Rolling trucks on a gantry need an end stop on the flat face of their rail. The same part serves travel and lift.
- The rail face has two T-slots, 45 mm apart, running along the rail and taking M8 nuts. Datum: midway between the slots, on the rail face.
- The truck arrives as a plate edge 15 mm thick, 8 to 23 mm off the face.
- It meets a rubber buffer, 40 mm across and 30 mm long, with an M8 stud. The buffer mustn't rub on the rail.
- A photocell with an M12 x 1 barrel looks along the rail beside the buffer, at least 15 mm clear of it.
- Worst load is 2.6 kN along the rail, when the lift drive stalls downward on two stops.
- 160 a year.

One block of 6061-T6, 106 x 50 x 25 mm, carries both buffer and photocell, so their relation is fixed by machining. It is milled all round because it seats on one face and carries the buffer on another.

The buffer's thread is 30 mm off the rail. At 22 mm its 20 mm radius would clear the face by 2 mm at rest and cover the truck's edge, but under load that is too little. At 2.6 kN, or 2.1 N/mm2, rubber of medium hardness gives about 10 of its 30 mm; as it keeps its volume, its radius grows to 20 x sqrt(30 / 20) = 24.5 mm on average and about 27 mm at the waist, so it would press some 5 mm into the rail's face. At 30 mm the waist stays about 3 mm clear, and the block is 50 mm high to back the whole buffer.

The truck's edge ends 23 mm off the face, so alone it would press only the rail side of the buffer and bend it toward the rail. On the travel truck the cross beam's end is flush with that edge and meets the rest of the buffer's steel face. The lift truck has nothing there, so its designer is asked for a striking block at the top and bottom of each truck plate: aluminium, 40 x 40 mm and 27 mm thick, held by two M8 screws to the side away from the rail, flush with the edge and in line with the buffer. It carries the striking face on to 50 mm off the rail. Until the lift truck has these blocks, its buffers can still bend onto the rail. The swelling is to be measured at full load. The photocell's thread is 50 mm to the side and 15 mm off the rail, facing the truck's edge. That leaves 26 mm between barrel and buffer, and 19 mm when the buffer swells.

Two 9 mm holes, 45 mm apart, pass through the 50 mm height to the slots, for M8 x 60 screws. Friction holds the block: at 0.15, each screw must clamp 2.6 / (2 x 0.15) = 8.7 kN. The load, 30 mm off the rail, also tips the block on its 25 mm foot; to keep the whole foot pressed down, each screw must clamp 2.6 x 30 / (2 x 25 / 6) = 9.4 kN. An M8 screw can do that; the grip of the aluminium slots at this load is to be tested.

CAD program (CadQuery, mm):

```python
"""Stop block."""

import cadquery as cq

CLEARANCE = {5: 5.5, 6: 6.6, 8: 9, 10: 11, 12: 13.5, 16: 17.5}

SLOT_Y = 22.5
STOP_BLOCK_X = (-40, 66)
STOP_BLOCK_Y = (0, 50)
STOP_BLOCK_T = 25
STOP_BLOCK_SCREWS = [(SLOT_Y, 0), (-SLOT_Y, 0)]
STOP_BLOCK_BUFFER = (0, 30)  # clear of the rail when the buffer swells to a radius of 27
STOP_BLOCK_SENSOR = (50, 15)

front = cq.Workplane("XZ", origin=(0, STOP_BLOCK_Y[0], STOP_BLOCK_T / 2))
top = cq.Workplane("XY", origin=(0, 0, STOP_BLOCK_T))

# Threads are plain, at their major diameter.
result = (
    cq.Workplane("XY", origin=(STOP_BLOCK_X[0], STOP_BLOCK_Y[0], 0))
    .box(
        STOP_BLOCK_X[1] - STOP_BLOCK_X[0],
        STOP_BLOCK_Y[1] - STOP_BLOCK_Y[0],
        STOP_BLOCK_T,
        centered=False,
    )
    .copyWorkplane(front)
    .pushPoints(STOP_BLOCK_SCREWS)
    .hole(CLEARANCE[8])
    .copyWorkplane(top)
    .pushPoints([STOP_BLOCK_BUFFER])
    .hole(8)
    .copyWorkplane(top)
    .pushPoints([STOP_BLOCK_SENSOR])
    .hole(12)
)
```
